Design the front half of a tilting camera housing for a small drone, which users turn by hand. Take the tilt axis at mid-width as datum. The half ends in the plane through that axis, where a rear half closes it with screws at 9.4 mm left and 3.4 below, and 9.4 right and 3.4 above. Fixed trunnions of 5.2 mm enter from both sides to 12.8 mm from the middle, each with a 5 x 1 mm O-ring at 15.1 mm; the supports begin at 16.9 mm. The camera module is 8.5 mm square, from 6 to 11 mm ahead of the axis, with a 5 mm lens that stands 1.5 mm further out. Two fixed ribs, 8.8 mm apart and 9.45 mm above the axis, must stop the housing when it looks 3° up. Friction is about 16 mN m in all. The nose gets knocked in landings. Output is 200,000 a year.

Splitting the housing at the tilt axis turns each bearing into two open half-rounds, so this half draws straight along the lens axis without slides, O-ring grooves included. It is ABS with 1 mm walls and narrows from 28.4 mm wide at the split to 19.4 mm at the face, which gives the draft.

The half-bores are 5.4 mm for the trunnions. The grooves, 6.84 mm across and 1.3 mm wide, squeeze the rings by 18 % and keep them captive. The hubs end at 16.7 mm, 0.2 mm short of the supports.

The module sits in an 8.7 mm square pocket. A raised bezel puts the front edge at 13.8 mm, so the lens, at 12.5 mm, lies 1.3 mm behind it and is spared in a knock. The top meets the two ribs at 3° up, while an 8 mm wide ridge passes between them. A solid ridge would thicken the 1 mm wall to 2.1 mm, and its top would sink as it cools. So the ridge is cored from the split with a channel 6 mm wide there and 0.9 mm deep, which narrows with the ridge and leaves 1.2 mm over it at the split and 1 mm at its end. The channel ends 8.9 mm ahead of the axis, 1 mm short of the ridge's front end, where it would leave only 0.1 mm of wall at the ridge's foot. Two bosses take the rear half's screws.

The model, in CadQuery:

```python
"""Camera front."""

import math
import cadquery as cq

CAMERA_WALL = 1.0
PLAY = 0.1  # a side, between mouldings
CORE_DRAFT = 0.8
SCREW_D = 1.4
PILOT_D = 1.1
BOSS_D = 3.2
CAMERA_ROWS = [  # ahead of the axis, half width, half width of the top, top, bottom
    (0, 14.2, 10.2, 9.3, 9.3), (5, 14, 9.9, 9.2, 9.2), (9.9, 12.6, 9.2, 8.3, 9.05), (12.9, 9.7, 6.8, 7, 7.6)]
CAMERA_BEVEL = 4.8
CAMERA_RIDGE, CAMERA_WINDOW, BEZEL, LENS_D = (4, 1.1), (14.5, 7.6), 0.9, 5.2
RIDGE_CORE = [(0, 9.2), (5, 9.1), (8.9, 8.3)]  # the channel that cores the ridge from the split: ahead of the axis, top
CAMERA_HUB_D, CAMERA_HUB_X = 8.8, 16.7
CAMERA_SCREWS = [(9.4, -3.4), (-9.4, 3.4)]
MODULE_SIZE = 8.5
MODULE_FRONT = 11
TRUNNION_D = 5.2
TRUNNION_END = 12.8
RING_X = 15.1
RING_GROOVE = (6.84, 1.3)


def tan(degrees):
    return math.tan(math.radians(degrees))


def whole(half):
    """The outline that a half outline and its mirror image make."""
    return [*half, *((-x, z) for x, z in reversed(half))]


def outline(corners, ahead, inset=0.0):
    """A closed wire through corners (x, z), counterclockwise, set in by inset."""
    points = [cq.Vector(x, z, 0) for x, z in corners]
    wire = []
    for k, p in enumerate(points):
        a = (p - points[k - 1]).normalized()
        b = (points[(k + 1) % len(points)] - p).normalized()
        shift = inset / (1 + a.dot(b))
        wire.append(cq.Vector(p.x - (a.y + b.y) * shift, -ahead, p.y + (a.x + b.x) * shift))
    return cq.Wire.makePolygon(wire, close=True)


def ruled(sections):
    return cq.Workplane(obj=cq.Solid.makeLoft(list(sections), True))


def pin(x, z, d, length, draft):
    """A round boss or core pin, d across at the split, narrowing toward the nose."""
    return cq.Workplane(obj=cq.Solid.makeCone(
        d / 2, d / 2 - length * tan(draft), length, cq.Vector(x, 0, z), cq.Vector(0, -1, 0)))


def pilot(x, z, depth):
    """The cored hole of a thread-forming screw that enters at the split, with its lead-in."""
    return pin(x, z, PILOT_D + 0.05, depth, CORE_DRAFT).union(pin(x, z, SCREW_D + 0.1, 0.25, 40))


def camera_section(row, inset=0.0, back=0.0):
    ahead, w, top_w, top, bottom = row
    half = [(w - 1.3, -bottom), (w, 1.3 - bottom), (w, top - CAMERA_BEVEL), (top_w, top)]
    return outline(whole(half), ahead - back, inset)


def camera_front_body(wall=0.0):
    """The faceted front half as a solid; with a wall, the room inside it."""
    steps = ((1, 1), (1, 0.15), (1, 0.4), (-0.1, 1.5))
    return ruled(camera_section(row, inset * wall, back * wall) for row, (inset, back) in zip(CAMERA_ROWS, steps))


def ridge(half, tops):
    """A bar 2 high that tapers toward the nose, through (ahead of the axis, top)."""
    return ruled(
        outline(whole([(half - 0.06 * ahead, top - 2), (half - 0.06 * ahead, top)]), ahead) for ahead, top in tops)


def window(z0, z1, draft, inset=0.0):
    """The rounded window outline at z0 carried to z1, narrowing by the draft."""
    w, h = CAMERA_WINDOW
    sections = [
        cq.Sketch().rect(w - 2 * i, h - 2 * i).vertices().fillet(2 - i).moved(cq.Location(cq.Vector(0, 0, z)))
        for z, i in ((z0, inset), (z1, inset + abs(z1 - z0) * tan(draft)))]
    return cq.Workplane("XZ").placeSketch(*sections).loft(ruled=True)


def camera_hub():
    """Half of a bearing boss."""
    start = CAMERA_ROWS[0][1] - 0.6
    return (
        cq.Workplane("YZ", origin=(start, 0, 0))
        .circle(CAMERA_HUB_D / 2)
        .extrude(CAMERA_HUB_X - start)
        .faces(">X")
        .chamfer(0.3)
        .intersect(cq.Workplane("XY").box(20, 9, 18, centered=(False, False, True)).translate((0, -9, 0)))
    )


def camera_bore():
    """The bore of a boss, with a lead-in and the groove that keeps the friction ring."""
    groove, width = RING_GROOVE
    r, mouth = TRUNNION_D / 2 + PLAY, TRUNNION_D / 2 + 0.4
    return (
        cq.Workplane("XY")
        .polyline([
            (TRUNNION_END - 1, 0), (TRUNNION_END - 1, r),
            (RING_X - width / 2, r), (RING_X - width / 2, groove / 2),
            (RING_X + width / 2, groove / 2), (RING_X + width / 2, r),
            (CAMERA_HUB_X - (mouth - r), r), (CAMERA_HUB_X, mouth),
            (20, mouth), (20, 0)])
        .close()
        .revolve(360, (0, 0, 0), (1, 0, 0))
    )


face, (half, high) = CAMERA_ROWS[-1][0], CAMERA_RIDGE
hub, bore = camera_hub(), camera_bore()
ridge_tops = [(row[0], row[3] + lift) for row, lift in zip(CAMERA_ROWS, (high, high, high * 0.65))]

part = (
    camera_front_body()
    .union(ridge(half, ridge_tops))
    .union(window(face, face + BEZEL, 5, -BEZEL - 0.1))
    .cut(camera_front_body(CAMERA_WALL))
    .cut(ridge(half - CAMERA_WALL, RIDGE_CORE))
    .cut(window(face + BEZEL, MODULE_FRONT + 1.15, 15))  # lens recess
    .union(hub)
    .union(hub.mirror("YZ"))
)

# Pocket of the camera module and screw bosses
part = part.union(
    cq.Workplane("XZ", origin=(0, 2.8 - MODULE_FRONT, 0)).rect(MODULE_SIZE + 2.4, MODULE_SIZE + 2.4).extrude(3.2)
).cut(
    cq.Workplane("XZ").rect(MODULE_SIZE + 0.2, MODULE_SIZE + 0.2).extrude(MODULE_FRONT)
)
for x, z in CAMERA_SCREWS:
    part = part.union(pin(x, z, BOSS_D, face, -CORE_DRAFT).intersect(camera_front_body(0.4)))

part = part.cut(cq.Workplane("XZ").circle(LENS_D / 2).extrude(face)).cut(bore).cut(bore.mirror("YZ"))
for x, z in CAMERA_SCREWS:
    part = part.cut(pilot(x, z, 5))

result = part
```
